Needed 3,000 times a year, this is the back corner post at the handle end of an indoor tool trolley, 680 mm high. Heights are from its foot, distances from the outside back and end faces. The worktop above overhangs both faces by 4 mm and has a 39 mm corner radius; the end panel's 11 mm deep edge flange meets the post 60.5 mm from the back face. The back window begins 59.5 mm from the end face, and in that plane the post takes shutter-track screws of 2.9 mm at heights 100, 340, 580 and 668 mm, 33 mm from the back face, and the ends of two shelves, 30 mm high, at 232 and 432 mm, which start 42 mm from the back face. An M6 handle screw at 644 mm, 46.5 mm from the back face, pulls outward on the end face with up to 810 N, spread inside by a 22 x 70 mm plate.

One folded section can give all these neighbours a face to sit on, so I make the post from a single DC01 blank, 1.21 mm thick, and coat it with the body.

The 35 mm corner radius keeps the worktop's overhang even. An 11 mm lip matches the panel's flange for spot welding. On the window side a 60 mm return covers the track screws and laps each shelf by 18 mm.

The lip is folded first, the corner is then rounded over a former while the blank is open, and the return comes last, with a gooseneck punch.

Track holes are 2.2 mm pilots for tapping screws, so no nuts are needed inside. They are repeated symmetrically about mid-height. The 6.6 mm handle hole lies on the flat beyond the rounded corner, where the spreading plate can bear.

The part in CadQuery (millimetres):

```python
"""Back handle post. Its end face lies on x = 0 and its back face on y = 0; z = 0 is at mid-height, 340 above its foot."""

import cadquery as cq

STOUT = 1.21
LENGTH, DEPTH, HEIGHT = 635, 390, 800
TOP_H = 22
OVERHANG = 4
TOP_LAP = 2
END_X, FACE_Y = LENGTH / 2 - OVERHANG, DEPTH / 2 - OVERHANG
FLOOR_Z, TOP_Z = 100, HEIGHT - TOP_H + TOP_LAP
BODY_H, MID_Z = TOP_Z - FLOOR_Z, (TOP_Z + FLOOR_Z) / 2
CORNER_R = 35
WINDOW_X = 254
PANEL_W = 261
PANEL_SIDE = 11
POST_RETURN = 60  # folded last, and the gooseneck clears the post's side
CURTAIN_Y = 158
TRACK_SCREWS_Z = (MID_Z - 240, MID_Z, MID_Z + 240)
GUIDE_SCREW = (CURTAIN_Y, 768)  # the topmost track screw: distance from the trolley's middle, height above the ground
BRACKET_Y = 144.5
HANDLE_SCREW_Z = 744
M6_CLEAR = 6.6
ST29_PILOT = 2.2

POST_X, POST_Y = WINDOW_X - END_X, PANEL_W / 2 - FACE_Y
BEND_R = 2 * STOUT  # outside radius
handle_z = HANDLE_SCREW_Z - MID_Z

post = (
    cq.Workplane("XY")
    # outside of the sheet
    .moveTo(-PANEL_SIDE, POST_Y)
    .lineTo(-BEND_R, POST_Y)
    .tangentArcPoint((0, POST_Y + BEND_R), relative=False)
    .lineTo(0, -CORNER_R)
    .tangentArcPoint((-CORNER_R, 0), relative=False)
    .lineTo(POST_X + BEND_R, 0)
    .tangentArcPoint((POST_X, -BEND_R), relative=False)
    .lineTo(POST_X, -POST_RETURN)
    # and back along its inside
    .lineTo(POST_X + STOUT, -POST_RETURN)
    .lineTo(POST_X + STOUT, -BEND_R)
    .tangentArcPoint((POST_X + BEND_R, -STOUT), relative=False)
    .lineTo(-CORNER_R, -STOUT)
    .tangentArcPoint((-STOUT, -CORNER_R), relative=False)
    .lineTo(-STOUT, POST_Y + BEND_R)
    .tangentArcPoint((-BEND_R, POST_Y + STOUT), relative=False)
    .lineTo(-PANEL_SIDE, POST_Y + STOUT)
    .close()
    .extrude(BODY_H / 2, both=True)
)

curtain_holes = (
    cq.Workplane("YZ", origin=(POST_X, 0, 0))
    .pushPoints([(CURTAIN_Y - FACE_Y, z - MID_Z) for z in TRACK_SCREWS_Z]
                + [(GUIDE_SCREW[0] - FACE_Y, s * (GUIDE_SCREW[1] - MID_Z)) for s in (1, -1)])
    .circle(ST29_PILOT / 2)
    .extrude(2 * STOUT, both=True)
)
handle_hole = (
    cq.Workplane("YZ")
    .center(BRACKET_Y - FACE_Y, handle_z)
    .circle(M6_CLEAR / 2)
    .extrude(2 * STOUT, both=True)
)

result = post.cut(curtain_holes).cut(handle_hole)
```
